Body of a water block for a server processor. Datum: centre of the underside, z up.

- **Below:** copper plate 91 x 71 x 3.5, flush with the underside. Its fins, 58 x 40, reach z 7.7. M3 x 10 screws at (±16, ±31), (±35, ±31), (±41, ±12); M3 screws from above at (0, ±31).
- **On the fins:** a deck 52 x 43 x 2 with a spigot 13.5 x 35.5. A 2.5 mm cord ring round the spigot seals supply from return; a 2 mm cord ring seals the plate.
- **Top:** two G1/4 fittings, an elbow with 17 mm flats and a straight one with a round collar 17.5 across; a badge 15 x 15 x 0.5.
- **Long sides:** metal inserts 19.2 long, 10.6 deep from z 8 to 20.5, with a skirt 3.1 deep at the outside down to z 6.1.
- **Studs:** (±51.25, ±29.25), shoulders 7 across up to z 5.5. Captive nuts: 9 mm flange at z 14, 5.6 mm sleeve, 250 N each.
- **Ends:** snap hooks 3.2 wide at y ±31.9, barbs at z 4.3.
- Coolant 60 °C, 0.8 bar. 2,000 a year.

The body must hold coolant, carry threads and stay light, so it is acetal. At 23.5 mm thick it would sink and void in a mould; it is milled from stress-relieved plate, underside first.

- **Plate recess:** 3.5 deep with 0.25 play. The plate bottoms there, so the 1.5 mm groove squeezes its 2 mm cord by 25%.
- **Inner rebate:** its roof is 1.85 above the deck, which squeezes the 2.5 mm cord by 26%.
- **Coolant:** a 67 x 47 gallery surrounds the fins. The inlet and outlet chambers rise to z 15.5, where the 8 mm deep ports meet them.
- **Studs:** 7.7 mm bores with funnels centre the body within 0.35. Above them 6.1 mm necks, 3 thick, carry the nuts at 250 / 34.4 = 7.3 MPa.
- **Insert pockets:** a shelf at z 8 leaves 3 mm of acetal over the seal groove.
- **Ends:** cut back above z 4, which leaves ledges 1.5 wide for the hooks. Lugs beside them locate the hooks.

Walls are thinnest beside the stud bores: 1.4 mm to the end relief, and 0.65 mm to the plate recess at the funnels' mouths.

CAD program (CadQuery, mm):

```python
"""Housing."""

import cadquery as cq

LENGTH, WIDTH, HEIGHT, CORNER_R, EDGE, PLAY = 118.5, 75.5, 23.5, 5, 0.4, 0.1
STEP_Z, STEP_R = 20.5, 2.5  # corner steps
STUD_X, STUD_Y = 51.25, 29.25  # socket LGA 4677, studs 102.5 x 58.5 apart
WELL_W, WELL_L, WELL_Y = 9.5, 13, 27.75  # oblong nut wells
WELL_Z, NECK_D = 14, 6.1  # their floor, and the neck that keeps a nut captive
BORE_D, BORE_Z, FUNNEL = 7.7, 11, 1  # bores under the necks, which centre the block on the studs
SLOT_X, LEDGE_X, LEDGE_Z, SLOT_Z = 56.5, 58, 4, 10  # end ledges for the snap hooks
LUG_Y, LUG_W = 27.75, 3.5  # lugs that locate the hooks
LUG_R = 1.1  # round roots
PORT_D = 13.157
PORT_DEPTH = 8
OUTLET_X = 25.5
POCKET_L = 19.5
POCKET_Y = 27
POCKET_Z = 6
POCKET_R = 2.5
SHELF_Y, SHELF_Z = 34.5, 8  # a shelf in each seat keeps 3 of acetal over the seal groove
BADGE, BADGE_X, BADGE_R, BADGE_T, BADGE_PLAY = 15, -26.5, 2, 0.5, 0.25
PLATE_L = 91
PLATE_W = 71
PLATE_T = 3.5
PLATE_R = 5
PLATE_PLAY = 0.25
FIN_H = 4
PLINTH_H = 0.2
GALLERY_L, GALLERY_W, GALLERY_R = 67, 47, 6  # return gallery
INLET_L, INLET_W, INLET_R, OUTLET_L = 14, 36, 4, 19.5  # chambers
LAND = 1.5
GROOVE_W = 2.6
GROOVE_H = 1.5
REBATE_W = 3.2
REBATE_H = 1.6
DECK_T = 2
DECK_PLAY = 0.25
SCREW_D = 3
SCREW_HOLE = 3.4
TAP_DRILL = 2.5
THREAD_L = 8.5
DRILL_L = 10.5
SCREW_X, SCREW_Y, SIDE_SCREWS_X, END_SCREWS_Y = 41, 31, (16, 35), 12
HOOK_Y = 31.9
ROOT_Z = PLATE_T + PLINTH_H
FIN_Z = ROOT_Z + FIN_H
SEAT_Z = FIN_Z + DECK_T + DECK_PLAY
CHAMBER_Z = HEIGHT - PORT_DEPTH
SIDES = (-1, 1)
CORNERS = [(sx, sy) for sx in SIDES for sy in SIDES]
STUDS = [(sx * STUD_X, sy * STUD_Y) for sx, sy in CORNERS]
PORTS = [(0, 0), (OUTLET_X, 0)]
INSERT_SCREWS = [(0, sy * SCREW_Y) for sy in SIDES]
PLATE_SCREWS = [(sx * x, sy * y) for x, y in [*((x, SCREW_Y) for x in SIDE_SCREWS_X), (SCREW_X, END_SCREWS_Y)] for sx, sy in CORNERS]


def level(z):
    return cq.Workplane("XY", origin=(0, 0, z))


def rounded(length, width, radius, bottom, top, places=((0, 0),)):
    """Blocks with round upright edges, from one level to another."""
    return level(bottom).pushPoints(places).rect(length, width).extrude(top - bottom).edges("|Z").fillet(radius)


def grown(length, width, radius, by):
    """Sizes of a rounded rectangle that lies so far outside another."""
    return length + 2 * by, width + 2 * by, radius + by


def insert_seats(y, bottom, top):
    """Pockets about the side walls that reach in to y."""
    places = [(0, sy * WIDTH / 2) for sy in SIDES]
    return rounded(POCKET_L, WIDTH - 2 * y, POCKET_R, bottom, top, places)


def upright_edges(body, test):
    """The upright edges whose place in plan, without signs, passes the test."""
    return body.edges("|Z").filter(lambda e: test(abs(e.Center().x), abs(e.Center().y)))


def top_block():
    """The top: the body less the corner steps and the insert pockets."""
    step_x, step_y = STUD_X - WELL_W / 2, WELL_Y - WELL_L / 2
    top = (
        level(STEP_Z)
        .rect(LENGTH, 2 * step_y)
        .extrude(HEIGHT - STEP_Z)
        .union(level(STEP_Z).rect(2 * step_x, WIDTH).extrude(HEIGHT - STEP_Z))
    )
    top = upright_edges(top, lambda x, y: x < STUD_X and y < STUD_Y).fillet(WELL_W / 2)
    top = upright_edges(top, lambda x, y: x > LEDGE_X or y > HOOK_Y).fillet(STEP_R)
    top = top.cut(insert_seats(POCKET_Y, STEP_Z, HEIGHT))
    return top.faces(">Z").edges().chamfer(EDGE)


def ledge_block():
    """The foot of the body: set back at both ends, but for four lugs."""
    lugs = level(0).pushPoints([(0, sy * LUG_Y) for sy in SIDES]).rect(LENGTH, LUG_W).extrude(LEDGE_Z)
    foot = level(0).rect(2 * LEDGE_X, WIDTH).extrude(LEDGE_Z).union(lugs)
    foot = upright_edges(foot, lambda x, y: x < LEDGE_X + PLAY and y < HOOK_Y).fillet(LUG_R)
    return foot.intersect(rounded(LENGTH, WIDTH, CORNER_R, 0, LEDGE_Z))


end_slots = (
    level(LEDGE_Z)
    .pushPoints([(sx * (SLOT_X + CORNER_R), 0) for sx in SIDES])
    .rect(2 * CORNER_R, WIDTH)
    .extrude(SLOT_Z - LEDGE_Z)
)
wells = (
    level(WELL_Z)
    .pushPoints([(sx * STUD_X, sy * WELL_Y) for sx, sy in CORNERS])
    .slot2D(WELL_L, WELL_W, 90)
    .extrude(STEP_Z - WELL_Z)
)
housing = (
    rounded(LENGTH, WIDTH, CORNER_R, LEDGE_Z, STEP_Z)
    .cut(end_slots)
    .union(ledge_block())
    .union(top_block())
    .cut(insert_seats(POCKET_Y, SHELF_Z, STEP_Z))
    .cut(insert_seats(SHELF_Y, POCKET_Z, STEP_Z))
    .cut(wells)
    .cut(rounded(*grown(BADGE, BADGE, BADGE_R, BADGE_PLAY), HEIGHT - BADGE_T, HEIGHT, [(BADGE_X, 0)]))
)

# Recess for the plate, seal groove, gallery and chambers
groove = rounded(*grown(GALLERY_L, GALLERY_W, GALLERY_R, LAND + GROOVE_W), 0, PLATE_T + GROOVE_H).cut(
    rounded(*grown(GALLERY_L, GALLERY_W, GALLERY_R, LAND), 0, PLATE_T + GROOVE_H)
)
housing = (
    housing.cut(rounded(*grown(PLATE_L, PLATE_W, PLATE_R, PLATE_PLAY), 0, PLATE_T))
    .cut(groove)
    .cut(rounded(GALLERY_L, GALLERY_W, GALLERY_R, 0, SEAT_Z))
    .cut(rounded(*grown(INLET_L, INLET_W, INLET_R, REBATE_W), 0, SEAT_Z + REBATE_H))
    .cut(rounded(INLET_L, INLET_W, INLET_R, 0, CHAMBER_Z))
    .cut(rounded(OUTLET_L, GALLERY_W, GALLERY_R, 0, CHAMBER_Z, [((GALLERY_L - OUTLET_L) / 2, 0)]))
)

housing = housing.cut(level(CHAMBER_Z).pushPoints(PORTS).circle(PORT_D / 2).extrude(PORT_DEPTH))
result = (
    housing.faces("<Z")
    .workplane(origin=(0, 0, 0))
    .pushPoints(STUDS)
    .hole(NECK_D)
    .pushPoints(STUDS)
    .cskHole(BORE_D, BORE_D + 2 * FUNNEL, 90, BORE_Z)
    .pushPoints(INSERT_SCREWS)
    .hole(SCREW_HOLE)
    .pushPoints(PLATE_SCREWS)
    .hole(SCREW_D, PLATE_T + THREAD_L)
    .pushPoints(PLATE_SCREWS)
    .hole(TAP_DRILL, PLATE_T + DRILL_L)
)
```
